Each of a quadcopter's four motors sits at the end of an arm that a pilot must be able to replace in the field; 12,000 are needed a year, and cost matters more than the last bit of stiffness. Measured from the motor axis with x pointing outward along the arm, the motor takes four M3 screws on a 19 mm circle at 45 degrees, with a central shaft screw to be reached from below (head 5.7 mm), and the body's two flat plates grip the arm from x -160.5 inward, with M3 screws at x -167.5 and -195.5. A post's M3 screw also crosses the root at (-189.7, 10.7) on rear arms and, mirrored, at (-186.1, 14.2) on front ones, while a board screw at (-203.9, -10.2) must stay in place when the arm comes out sideways, along the direction (0.69, -0.72); the peak thrust is 30 N upward.

Bending decides the section. At the outer clamp screw 30 N acts on a 167.5 mm lever, and a bar 15 x 6 mm with a 3.2 mm hole sees 30 x 167.5 / 70.8 = 71 MPa. Phenolic laminate with its main fibres lengthwise bears roughly 100 MPa. It is cheap and routes cleanly from sheet, though it bends visibly under load.

A flat part with no top or bottom can be turned over, so one shape serves left and right. To serve front and rear as well, the post's screw gets a closed slot 3.4 mm wide that covers both positions. The board screw lies in a slot open toward the craft's middle, so the arm slides outward past it once the other three screws are out.

The outer end widens into a pad around the motor's screws. A 7 mm hole on the axis lets the shaft screw and its key through from below.

The model, in CadQuery:

```python
"""Arm. Along x, about the motor axis; turned over, it serves the other side."""

import math
import cadquery as cq

MOTOR_X, MOTOR_Y = 149.5, 169
ARM_T = 6
M3_CLEAR = 3.2
FRONT_POST = (10, -45)
REAR_POST = (10, 40)
STACK = 30.5  # standard flight stack square
ARM_ANGLE, ARM_W = 46, 15
ARM_SCREWS = (167.5, 195.5)  # from the motor axis
MOTOR_PCD, ARM_RELIEF_D = 19, 7
MOTOR_PAD = [(-19, -ARM_W / 2, 10), (-5, -14.2, 14), (13, -13, 11), (14.2, 5, 7), (23.5, 13.4, 1.2), (3, 16.6, 36), (-10, 11.5, 8), (-18, ARM_W / 2, 10)]
ROOT_GAP, ROOT_SLOT = 0.05, 3.4
WAIST_X = 19


def outline(corners):
    """A closed wire of straight sides and rounded corners."""
    points = [cq.Vector(c[0], c[1], 0) for c in corners]
    wire = cq.Workplane("XY")
    for i, (corner, p) in enumerate(zip(corners, points)):
        radius = corner[2] if len(corner) > 2 else 0
        to_last = (points[i - 1] - p).normalized()
        to_next = (points[(i + 1) % len(points)] - p).normalized()
        half = to_last.getAngle(to_next) / 2
        start = p + to_last * (radius / math.tan(half))
        wire = wire.lineTo(start.x, start.y) if i else wire.moveTo(start.x, start.y)
        if radius:
            middle = p + (to_last + to_next).normalized() * (radius / math.sin(half) - radius)
            end = p + to_next * (radius / math.tan(half))
            wire = wire.threePointArc((middle.x, middle.y), (end.x, end.y))
    return wire.close()


def along_arm(back, across=0, end=1):
    """The point of a left arm that lies so far back from the motor axis, and so far toward the craft's centre line."""
    c, s = math.cos(math.radians(ARM_ANGLE)), math.sin(math.radians(ARM_ANGLE))
    return MOTOR_X - back * c - across * s, end * (MOTOR_Y - back * s + across * c)


def arm_edge(x, across, end=1):
    """Where an edge of a left arm reaches x."""
    x0, y0 = along_arm(0, across)
    return x, end * (y0 + (x - x0) * math.tan(math.radians(ARM_ANGLE)))


def on_arm(x, y, *radius):
    """A point of the craft's rear left quarter in the arm's own coordinates."""
    c, s = math.cos(math.radians(ARM_ANGLE)), math.sin(math.radians(ARM_ANGLE))
    dx, dy = x - MOTOR_X, y - MOTOR_Y
    return (dx * c + dy * s, dy * c - dx * s, *radius)


def stroke(a, b, width):
    """A cutter for a slit from one point to another."""
    return (
        cq.Workplane("XY")
        .transformed(
            offset=((a[0] + b[0]) / 2, (a[1] + b[1]) / 2, 0),
            rotate=(0, 0, math.degrees(math.atan2(b[1] - a[1], b[0] - a[0]))),
        )
        .slot2D(math.dist(a, b) + width, width)
        .extrude(ARM_T, both=True)
    )


MOTOR_HOLES = [(MOTOR_PCD / 2 * math.cos(a), MOTOR_PCD / 2 * math.sin(a)) for a in (math.radians(45 + 90 * k) for k in range(4))]

post_x, stack, slot = REAR_POST[0], STACK / 2, ROOT_SLOT / 2
root = [(*arm_edge(19, ARM_W / 2), 2), (14, 50.5, 4), (5, 50.5, 3), (5, 37, 3), (ROOT_GAP, 32, 1), (ROOT_GAP, 22, 1), (5, stack + slot, 2),
        (12, stack + slot), (12, 11, 0.8), (WAIST_X, 11, 1), (*arm_edge(WAIST_X, -ARM_W / 2), 25)]

arm = (
    outline(MOTOR_PAD + [on_arm(*c) for c in root])
    .pushPoints([(0, 0)])
    .circle(ARM_RELIEF_D / 2)
    .pushPoints(MOTOR_HOLES + [(-back, 0) for back in ARM_SCREWS])
    .circle(M3_CLEAR / 2)
    .extrude(ARM_T / 2, both=True)
    .cut(stroke(on_arm(post_x, REAR_POST[1]), on_arm(post_x, -FRONT_POST[1]), 2 * slot))
    .cut(stroke(on_arm(stack, stack), on_arm(11, stack), 2 * slot))  # the arm slides out sideways off the stack screw
)

result = arm
```
